- Covers the opening in the front of a control console through which hoses and cables leave, and comes off when they are fitted.
- Datum: the console's middle; heights from the tabletop.
- Opening: 570 × 136 mm, centred 88 mm up. Pressed nuts M3 at ±297 mm, at heights 24 and 152.
- Right exit, at +213 mm and 45 mm up: nine lines of 4 to 10 mm, in a bundle 71 × 21 mm.
- Left exit, at −213 mm and 45 mm up: one 6 mm cable that goes out and comes back 56 mm further left.
- Edge protection: bought oblong grommets for 88 × 32 mm holes in 1.5 mm sheet; they take 5 mm off each dimension.
- Free face: 640 mm wide, up to a seam at 179 mm.
- In front: an upright gas spring, 15 mm across, at +298 mm; its near side is 52.5 mm from the free face. The lines on the right rise beside it, up a column.
- Load: a tug on the hoses. 60 a year.

The panel has no strength to give beyond holding two grommets, so it stays flat: 1.52 mm DC01, laser-cut and powder-coated, with no bends. The thickness is the one that the grommets grip.

It measures 614 × 152 mm. That overlaps the opening by 22 mm at each side, where the screws sit, but only 8 mm above and below, where it merely covers the edge. Four 3.4 mm holes match the nuts and lie 10 mm from the panel's ends.

Both exits are 88 × 32 mm slots. With the grommet in place 83 × 27 mm remain, which passes the bundle on the right and both runs of the looped cable on the left. With the screws out, the panel slides forward along the hoses, but by 51 mm at most, as its right end then meets the gas spring. That leaves a gap to look and reach into, not a bare opening. To take the panel off, the lines on the right are first undone at their far ends and drawn back through the slot.

CAD program (CadQuery, mm):

```python
"""Hose panel."""

import cadquery as cq

CLEAR = {3: 3.4, 4: 4.5, 5: 5.5, 6: 6.6, 8: 9}
CONSOLE_T = 1.52
HOSE_PANEL, HOSE_PANEL_Z, HOSE_SLOT, HOSE_SLOTS = (614, 152), 88, (88, 32), [(-213, 45), (213, 45)]
HOSE_PANEL_SCREWS = [(sx * 297, HOSE_PANEL_Z + sz * 64) for sx in (-1, 1) for sz in (-1, 1)]

FRONT = "XZ"  # x across, y up, z toward the viewer

result = (
    cq.Workplane(FRONT)
    .center(0, HOSE_PANEL_Z)
    .rect(*HOSE_PANEL)
    .extrude(CONSOLE_T)
    .edges("|Y")
    .fillet(2)
    .faces("<Y")
    .workplane(origin=(0, 0, 0))
    .pushPoints(HOSE_SLOTS)
    .slot2D(*HOSE_SLOT)
    .cutThruAll()
    .pushPoints(HOSE_PANEL_SCREWS)
    .hole(CLEAR[3])
)
```
